- Job: keep two batteries apart and guide them as they are pushed into a drone's battery bay.
- Datum: centre of the bay's floor, a 1.2 mm aluminium sheet that ends at x = ±275. It may be drilled and reached from below, except where bearers 20 mm wide lie against it, across x = 0 and x = ±245.
- Batteries: 20 kg each, 130 mm wide, centred on y = ±93, so their inner faces run at y = ±28. Home position is x = -225 to 225; they enter from +x.
- Crews push them in by hand, often crooked and with gloves on.
- Cables drop through the floor at (-146, 0) and (-200, 0), in grommets 25 mm across that must stay clear.
- Side load: 200 N from one battery.
- Grit and water get in; the batteries' plastic cases must not be scored.
- One for each aircraft, 50 a year.

A plastic case sliding past grit wants a slippery neighbour without metal edges, so the spine is acetal. It is a flat shape, cut by laser from 8 mm sheet with no tool to pay for.

Its sides stand at y = ±27.5, which leaves 0.5 mm to each battery. From x = 227 to the bay's mouth at 275 they taper in by 10 mm a side, so a battery that arrives crooked is steered into its lane.

Between the sides it is a ladder. Two 6.5 mm rails are joined by 9 mm rungs, with a solid nose where batteries strike first. The windows save mass, and the first two lie over the cable grommets and clear them.

Four tapping screws come up through the floor into 2.3 mm pilot holes at x = ±30 and ±165, so no head stands in a battery's way. A 200 N push spread along a battery is 50 N a screw. At the mouth, 110 mm beyond the last screw, the same push puts over 200 N on that one. Even 400 N on its 3 mm of full 2.9 mm thread in the acetal would be 46 MPa, and acetal yields at about 60.

CAD program (CadQuery, mm):

```python
"""Pack spine."""

import cadquery as cq

CAGE_L = 550
PACK_L = 450
PACK_W = 130
PACK_Y = 93
LANE_PLAY, LANE_T, LANE_RAIL, LANE_PILOT, LANE_LEAD = 0.5, 8, 9, 2.3, (24, 5)  # gap to each battery, thickness, width of a rung, pilot hole; half the length and half the depth of the nose's taper
SPINE_SCREW_X = (-165, -30, 30, 165)

SPINE_Y = PACK_Y - PACK_W / 2 - LANE_PLAY


def pack_spine():
    """A ladder between the batteries; the cables drop through its first two windows."""
    nose, tail, (lead, depth) = CAGE_L / 2, -PACK_L / 2, LANE_LEAD
    rungs = (tail + LANE_RAIL / 2, *SPINE_SCREW_X, nose - 2 * lead)
    spine = (
        cq.Workplane("XY")
        .polyline([
            (tail, SPINE_Y),
            (tail, -SPINE_Y),
            (nose - 2 * lead, -SPINE_Y),
            (nose, 2 * depth - SPINE_Y),
            (nose, SPINE_Y - 2 * depth),
            (nose - 2 * lead, SPINE_Y),
        ])
        .close()
        .extrude(LANE_T)
        .edges("|Z and <X").fillet(3)
        .edges("|Z and >X").fillet(5)
    )
    for a, b in zip(rungs, rungs[1:]):
        window = (
            cq.Workplane("XY")
            .center((a + b) / 2, 0)
            .rect(b - a - LANE_RAIL, 2 * SPINE_Y - 13)
            .extrude(LANE_T)
            .edges("|Z").fillet(5)
        )
        spine = spine.cut(window)
    return spine


pilots = SPINE_SCREW_X

result = (
    pack_spine()
    .faces(">Z").workplane(origin=(0, 0, 0))
    .pushPoints([(x, 0) for x in pilots])
    .hole(LANE_PILOT)
)
```
